This piece holds one rubber pad of a bicycle rim brake and leads the tyre between the pads when a wheel is put in.

Datum: the shoe bolt's axis and the arm's flat inner face; x toward the wheel hub.

- An M6 bolt comes through from the arm and screws into the pad's steel core, clamping this piece between them.
- Pad: 54.7 mm long and 10.2 mm wide at the middle, curved to follow the rim. Its core has a boss of 8.2 by 9 mm. The pad's face lies 12.5 mm from the arm.
- At least 4 mm of the pad must stand free for wear.
- Loads: 750 N from the rim on the pad, 250 N of drag along it, and knocks from a wheel on the guide.
- Tyre about 23 mm wide, pushed up from below by feel.
- Rain and salt; one of this hand in each brake, 100,000 a year.

A curved tray with a guide on its lower edge is a shape for die-casting, here in A380 aluminium, painted grey. The pocket opens toward the wheel and has 2° of draft, so the die pulls straight.

The tray is 57.5 mm long and 13 mm wide, with 1.3 mm walls whose ends take the drag. It is 8 mm deep, which leaves 4.5 mm of pad standing free. The floor is flat and 2 mm thick under the core's boss, so the bolt clamps metal on metal. A 6.2 mm hole passes the bolt, and the back is flat where it meets the arm.

Below the pad the lower edge runs on as a fin that flares outward at 37°. Its tip is about 27 mm below the bolt and about 13.5 mm outside the pad's face, which makes a funnel for the tyre. The fin is thickest at its knee, where a wheel's knock bends it most.

The model, in FreeCAD:

```python
"""Near holder."""

from math import radians, sqrt, tan
import FreeCAD as App
import Part
from FreeCAD import Vector

M6 = 6
PLAY = 0.1
HOLDER_L, HOLDER_W, HOLDER_DEPTH, WALL = 57.5, 13, 8, 1.3
TOP_SAG, RIM_SAG, END_BULGE, FLOOR_DROP = 3.2, 1.2, 1.5, 5.4
FIN = [(9.2, 16, 12), (14.6, 10.4, 8), (27, -6.4, 4), (27.3, -17.9, 2), (15.6, -8.8, 4), (8, -15, 10)]  # corners and their radii
FIN_KNEE, FIN_FLARE = 15, 37
FIN_BACK = [(14.5, -3.6), (20, -0.6), (26, 3), (32, 7)]  # thickest at the knee, where a wheel's knock bends it
BACK_MIDDLE = [(-9, -2.6), (-4.5, 0), (0, 0.45), (4.5, 0.15), (9.5, -2.5), *FIN_BACK]  # the back, seen along the rim
BACK_END = [(-7, -7.6), (-2.4, -5), (2.2, -4.6), (6.4, -4.9), (10.6, -4.8), *FIN_BACK]
CORE_L = 9
FLOOR = 2


def side_at(side, point):
    """The spot on a line or arc nearest to a point, and the way into the outline there."""
    start, end = side[0], side[-1]
    along = (end - start).normalize()
    inward = Vector(along.y, -along.x, 0)  # outlines run clockwise
    if len(side) == 2:
        return start + along * (point - start).dot(along), inward
    circle = Part.Circle(*side)
    to_centre = (circle.Center - point).normalize()
    spot = circle.Center - to_centre * circle.Radius
    return spot, to_centre if to_centre.dot(inward) > 0 else to_centre * -1


def round_corner(before, after, radius):
    """Start, middle and end of the arc that rounds the corner of two sides, each with its way in."""
    centre = after[0]
    for _ in range(20):  # closes in on the point that is one radius from both sides
        spot_a, in_a = side_at(before, centre)
        spot_b, in_b = side_at(after, centre)
        turn = in_a.x * in_b.y - in_a.y * in_b.x
        gap = radius if turn < 0 else -radius
        miss_a = gap - (centre - spot_a).dot(in_a)
        miss_b = gap - (centre - spot_b).dot(in_b)
        step = Vector(in_b.y, -in_b.x, 0) * miss_a + Vector(-in_a.y, in_a.x, 0) * miss_b
        centre = centre + step * (1 / turn)
    start, end = side_at(before, centre), side_at(after, centre)
    inward = (start[1] + end[1]).normalize()
    return [start, (centre - inward * gap, inward), end]


def shoe_outline(inset, fin=()):
    """The shoe's curved outline; its lower edge follows the rim, or runs out round the fin."""
    half, end = HOLDER_W / 2 - inset, HOLDER_L / 2 - END_BULGE - inset
    top, low = TOP_SAG - half, RIM_SAG + half
    middle = (top + low) / 2
    sides = [
        [Vector(top, -end, 0), Vector(-half, 0, 0), Vector(top, end, 0)],
        [Vector(top, end, 0), Vector(middle, end + END_BULGE, 0), Vector(low, end, 0)],
    ]
    if fin:
        path = [Vector(low, end, 0), *[Vector(x, y, 0) for x, y, _ in fin], Vector(low, -end, 0)]
        sides += [[a, b] for a, b in zip(path, path[1:])]
    else:
        sides.append([Vector(low, end, 0), Vector(half, 0, 0), Vector(low, -end, 0)])
    sides.append([Vector(low, -end, 0), Vector(middle, -end - END_BULGE, 0), Vector(top, -end, 0)])

    radii = [3.6 - inset] * 3 + [radius for _, _, radius in fin] + [3.6 - inset]
    corners = [round_corner(sides[i - 1], sides[i], radii[i]) for i in range(len(sides))]
    outline = []
    for side, corner, following in zip(sides, corners, corners[1:] + corners[:1]):
        first, last = corner[-1], following[0]
        outline.append(corner)
        if len(side) == 2:
            outline.append([first, last])
        else:
            outline.append([first, side_at(side, (first[0] + last[0]) * 0.5), last])
    return outline


def under_rim(reach=40):
    """All that lies on the wheel's side of the holder's rim and of its flared fin."""
    points = [
        (-reach, -reach),
        (reach, -reach),
        (reach, (reach - FIN_KNEE) * tan(radians(FIN_FLARE)) - HOLDER_DEPTH),
        (FIN_KNEE, -HOLDER_DEPTH),
        (-reach, -HOLDER_DEPTH),
        (-reach, -reach),
    ]
    side = Part.Face(Part.makePolygon([Vector(x, -reach, z) for x, z in points]))
    block = side.extrude(Vector(0, 2 * reach, 0))
    knee = Vector(FIN_KNEE, 0, -HOLDER_DEPTH)
    edge = min(block.Edges, key=lambda edge: edge.CenterOfMass.distanceToPoint(knee))
    return block.makeFillet(7, [edge])


def from_rim(outline, height, angle):
    """A drafted prism that stands on the holder's rim."""
    wires = []
    for z in (0, height):
        draft = z * tan(radians(angle))
        edges = []
        for stretch in outline:
            points = [point + inward * draft + Vector(0, 0, z - HOLDER_DEPTH) for point, inward in stretch]
            curve = Part.Arc(*points) if len(points) == 3 else Part.LineSegment(*points)
            edges.append(curve.toShape())
        wires.append(Part.Wire(edges))
    return Part.makeLoft(wires, True, True)


def pocket(inset, floor=FLOOR):
    """The room for the pad in its holder; its floor is flat under the core."""
    end, flat = HOLDER_L / 2 + 1, CORE_L / 2 + 0.5
    radius = ((end - flat) ** 2 + FLOOR_DROP**2) / (2 * FLOOR_DROP)  # runs out of the flat without a kink
    run = (end - flat) / 2
    drop = radius - sqrt(radius**2 - run**2)

    def at(y, z):
        return Vector(-HOLDER_W, y, z)

    profile = Part.Wire([
        Part.Arc(at(-end, -floor - FLOOR_DROP), at(-flat - run, -floor - drop), at(-flat, -floor)).toShape(),
        Part.LineSegment(at(-flat, -floor), at(flat, -floor)).toShape(),
        Part.Arc(at(flat, -floor), at(flat + run, -floor - drop), at(end, -floor - FLOOR_DROP)).toShape(),
        Part.LineSegment(at(end, -floor - FLOOR_DROP), at(end, 5)).toShape(),
        Part.LineSegment(at(end, 5), at(-end, 5)).toShape(),
        Part.LineSegment(at(-end, 5), at(-end, -floor - FLOOR_DROP)).toShape(),
    ])
    above = Part.Face(profile).extrude(Vector(2 * HOLDER_W, 0, 0))
    room = from_rim(shoe_outline(inset), HOLDER_DEPTH, 2).cut(above)
    # the curved edges round the floor
    edges = [
        edge
        for edge in room.Edges
        if edge.BoundBox.ZMin > -HOLDER_DEPTH + 0.5 and not isinstance(edge.Curve, Part.Line)
    ]
    return room.makeFillet(0.6, edges)


def make_holder():
    end = HOLDER_L / 2 + 1
    sections = []
    for y, back in ((end, BACK_END), (0, BACK_MIDDLE), (-end, BACK_END)):
        points = [Vector(x, y, z) for x, z in back]
        spline = Part.BSplineCurve()
        spline.interpolate(Points=points, Parameters=[float(i) for i in range(len(points))])
        right, left = Vector(back[-1][0], y, -10), Vector(back[0][0], y, -10)
        sections.append(Part.Wire([
            spline.toShape(),
            Part.LineSegment(points[-1], right).toShape(),
            Part.LineSegment(right, left).toShape(),
            Part.LineSegment(left, points[0]).toShape(),
        ]))
    holder = Part.makeLoft(sections, True, False, False, 8).common(from_rim(shoe_outline(0, FIN), 15, 2))
    curved = [face for face in holder.Faces if isinstance(face.Surface, Part.BSplineSurface)]
    holder = holder.makeFillet(0.7, max(curved, key=lambda face: face.Area).Edges)
    return (
        holder
        .cut(Part.makeBox(HOLDER_W + 4, HOLDER_L, 2, Vector(-(HOLDER_W + 4) / 2, -HOLDER_L / 2, 0)))  # the flat that sits on the arm
        .cut(under_rim())
        .cut(pocket(WALL))
        .cut(Part.makeCylinder(M6 / 2 + PLAY, 2 * HOLDER_DEPTH, Vector(0, 0, -HOLDER_DEPTH)))
    )


result = make_holder()
Part.show(result)
```
